Each slewing brake is a caliper that must float up and down by a few millimetres on a fixed 50 mm square tube. Two identical members, one above the tube and one below, join the caliper's parts and guide it.

Datum: the tube's axis, at the caliper's middle. Two upright guide pins with 15.8 mm journals stand 70 mm either side, on the axis. On top of the tube each has a collar, 24 mm across and 5 mm high, on which the upper member rests while the brake is open; from there the caliper floats upward. The members' centres lie 40 mm above and below the tube's axis. The air cylinder's foot and two upright bars bolt to a common upright face, 27 mm in front of the axis: the foot with M10 screws 26 mm either side, the bars with M10 screws 113 mm either side.

The cylinder pushes 2.1 kN, which the bars take back. Braking adds 1.2 kN sideways, 290 mm below the axis. Indoors, with brake dust. 80 a year.

The sideways braking force tries to tip the caliper. With the members 80 mm apart, the lower one takes about 5 kN across its two pins. That is 2.5 kN on a hole 20 mm long, or under 8 MPa, so plain holes in mild steel will do for a slide that moves only when the brake works.

I saw the part from 50 × 20 mm flat S235, 262 mm long, and drill it. The 20 mm height leaves 5 mm between member and tube. Above the tube the collars fill it; below, it is the room to float upward. The pin holes are 16 mm, for 0.2 mm of play.

The front face has four blind M10 threads, 23 mm deep. They pass beside the pin holes, so nothing breaks through. Between cylinder and bar, 515 N acts over 87 mm: 45 N m on about 3,080 mm³ at the inner threads, or 15 MPa. Ends and edges stay as sawn, and one drawing serves above and below the tube.

The model, in CadQuery:

```python
"""Brake slide. One lies over the cross tube and one under it. They join cylinder and bars into a caliper that floats on two pins. Its origin is midway between the pin holes, at half its height: 40 mm straight above or below the tube's axis."""

import cadquery as cq

BOTH = (-1, 1)
PITCH = {4: 0.7, 5: 0.8, 6: 1, 8: 1.25, 10: 1.5, 12: 1.75, 16: 2, 20: 2.5, 27: 2}
CROSS_TUBE = (50, 50, 4, 8)
CROSS_Y = 220
CROSS_FACE = CROSS_Y + CROSS_TUBE[0] / 2
BRAKE_BAR_X = 113
BRAKE_SLIDE = (262, 50, 20)
CALIPER_PIN_D = 16
CALIPER_PIN_X = 70
CALIPER_FACE = CROSS_FACE + 2
BRAKE_FOOT_X = 26


def blind_thread(d, depth):
    """A tapped blind hole from z = 0 down: thread, three pitches of core, and the drill's point."""
    core, floor = (d - PITCH[d]) / 2, depth + 3 * PITCH[d]
    return (
        cq.Workplane("XZ")
        .polyline([(0, 0), (0, -floor - 0.6 * core), (core, -floor), (core, -depth), (d / 2, -depth), (d / 2, 0)])
        .close()
        .revolve(360, (0, 0, 0), (0, 1, 0))
    )


front = CROSS_Y - CALIPER_FACE
slide = (
    cq.Workplane("XY", origin=(0, front, 0))
    .box(*BRAKE_SLIDE, centered=(True, False, True))
    .faces(">Z")
    .workplane(origin=(0, 0, 0))
    .pushPoints([(s * CALIPER_PIN_X, 0) for s in BOTH])
    .hole(CALIPER_PIN_D)
)

thread = blind_thread(10, 23).val()
threads = (
    cq.Workplane("XZ", origin=(0, front, 0))
    .pushPoints([(s * x, 0) for x in (BRAKE_BAR_X, BRAKE_FOOT_X) for s in BOTH])
    .eachpoint(lambda loc: thread.moved(loc), True)
)

result = slide.cut(threads)
```
